- Keeps the rear shaft of a robot's lift in step with the front one.
- Joins two pins, 20 mm in diameter and 475 mm apart, on equal arms that swing together through 51°.
- Each pin has a collar, and a circlip 16.9 mm from it. Shim rings can fill what the rod leaves.
- Load: up to 4.5 kN of push along the rod, with a load off the deck's middle.
- Room: 21 mm above the line of the pins and 23 mm below it.
- Dust, no greasing, 5 to 35 °C.
- An error in length tilts the deck.
- 600 a year, one for each side.

A rod that is pushed can buckle, so I check that first. A flat bar 34 x 15 mm has 34 x 15³ / 12 = 9,560 mm⁴ about its weak axis. Over 475 mm it buckles at 88 kN, about twenty times the load.

It is laser cut from S355 plate with round ends. Its 17 mm half width stays inside the 21 mm of room above the pins and the 23 mm below.

At each end is a 23 mm bore for a thin dry bush that runs on the 20 mm pin. 5.5 mm of wall stays round it. Over 15 mm of width the bush sees 4,500 / (20 x 15) = 15 MPa, which it bears without grease.

Both holes are cut undersize, then bored to 23 mm in one set-up, as a reamer would only follow the holes it finds. The laser's own holes wouldn't hold the distance between the pins closely enough, and that distance sets how level the deck stands.

The plate's thickness varies as rolled, so it isn't machined; shims take up the difference.

CAD program (FreeCAD, mm):

```python
"""Tie rod."""

import FreeCAD as App
import Part
from FreeCAD import Vector

LEAD_IN = 0.5  # chamfer of the bores
SHAFT_X = (-210, 265)
ROD_W, ROD_T, ROD_BORE = 34, 15, 23  # wrapped bush 20 x 23 x 15


def seats(part, diameter, points, top):
    """Bored seats with a lead-in, through the part being built."""
    r = diameter / 2
    for x, y in points:
        part = part.cut(Part.makeCylinder(r, top, Vector(x, y, 0)))
        part = part.cut(Part.makeCone(r, r + LEAD_IN, LEAD_IN, Vector(x, y, top - LEAD_IN)))
    return part


def rod_outline(length):
    r = ROD_W / 2
    edges = [
        Part.LineSegment(Vector(0, -r, 0), Vector(length, -r, 0)).toShape(),
        Part.Arc(Vector(length, -r, 0), Vector(length + r, 0, 0), Vector(length, r, 0)).toShape(),
        Part.LineSegment(Vector(length, r, 0), Vector(0, r, 0)).toShape(),
        Part.Arc(Vector(0, r, 0), Vector(-r, 0, 0), Vector(0, -r, 0)).toShape(),
    ]
    return Part.Face(Part.Wire(edges))


TIE_ROD = SHAFT_X[1] - SHAFT_X[0]
length = TIE_ROD

bar = rod_outline(length).extrude(Vector(0, 0, ROD_T))
bar = seats(bar, ROD_BORE, [(0, 0), (length, 0)], ROD_T)

result = bar
Part.show(result)
```
